The wheels of a cultivator hang on cross shafts, 114.3 mm in diameter, which turn through 28.5 degrees under the frame. Each bearing has an upper half, a saddle 40 mm wide and 220 mm long with a 116 mm half bore. Design the lower half.

The joint is level with the shaft's axis. The saddle has two M16 tapped holes, 32 mm deep, 92 mm in front of the axis and 92 mm behind it. A welded collar runs beside some of the bearings, 22 mm from the saddle's middle.

The machine's weight and the thrust of the lift cylinders go into the saddle. Your half carries the shaft and wheels when they hang or bounce, at most 5 kN downward. The shaft must come out from below, and the bearing has to be greased in the field, among dust and mud. Quantity: 1,200 a year.

This half only has to catch 5 kN, so a plain steel cap running on grease will do, without a bush. I cut it by plasma from 40 mm S355, the saddle's own width, which leaves 2 mm to the collar. The half bore is then milled to 116 mm, because a cut edge is no bearing surface.

Two ears, 25 mm thick, take M16 bolts from below through 17.5 mm holes. That puts 25 mm of a 50 mm bolt into the thread. Under the shaft the wall is 20 mm. Taken as a straight beam between the bolts, it sees 5 kN x 184 / 4 = 230 N·m, or about 100 MPa across the nipple's hole. The lower corners are rounded to 45 mm, which sheds weight where there is no load.

A 5 mm way runs up through the lowest point to the shaft, with an M6 thread for a grease nipple at its mouth. There a gun can reach it from under the frame. The cap is painted with its bore masked.

The model, in CadQuery:

```python
"""Rocker cap."""

import cadquery as cq

NIPPLE = 6
NIPPLE_TAP = 8
GREASE_WAY = 5
ROCKER_BORE = 116
JOURNAL = 40
CAP_LENGTH = 220
CAP_BOLT = 92
CAP_HOLE = 17.5
CAP_EAR = 25
CAP_WALL = 20
CAP_FOOT = -ROCKER_BORE / 2 - CAP_WALL

w, r, foot = CAP_LENGTH / 2, ROCKER_BORE / 2 + 15, CAP_FOOT
corners = [(-w, 0), (-w, -CAP_EAR), (-r, -CAP_EAR), (-r, foot), (r, foot), (r, -CAP_EAR), (w, -CAP_EAR), (w, 0)]
ear_roots = cq.selectors.BoxSelector((-1, -r - 1, -CAP_EAR - 1), (1, r + 1, -CAP_EAR + 1))

cap = (
    cq.Workplane("YZ")
    .polyline(corners)
    .close()
    .extrude(JOURNAL / 2, both=True)
    .edges("|X")
    .edges(ear_roots)
    .fillet(5)
    .edges("|X and <Z")
    .fillet(45)
)

bore = cq.Workplane("YZ").circle(ROCKER_BORE / 2).extrude(JOURNAL, both=True)
bolts = cq.Workplane("XY").pushPoints([(0, -CAP_BOLT), (0, CAP_BOLT)]).circle(CAP_HOLE / 2).extrude(foot)
grease_way = cq.Workplane("XY").circle(GREASE_WAY / 2).extrude(2 * foot)
nipple = cq.Workplane("XY", origin=(0, 0, foot)).circle(NIPPLE / 2).extrude(NIPPLE_TAP)

result = cap.cut(bore).cut(bolts).cut(grease_way).cut(nipple)
```
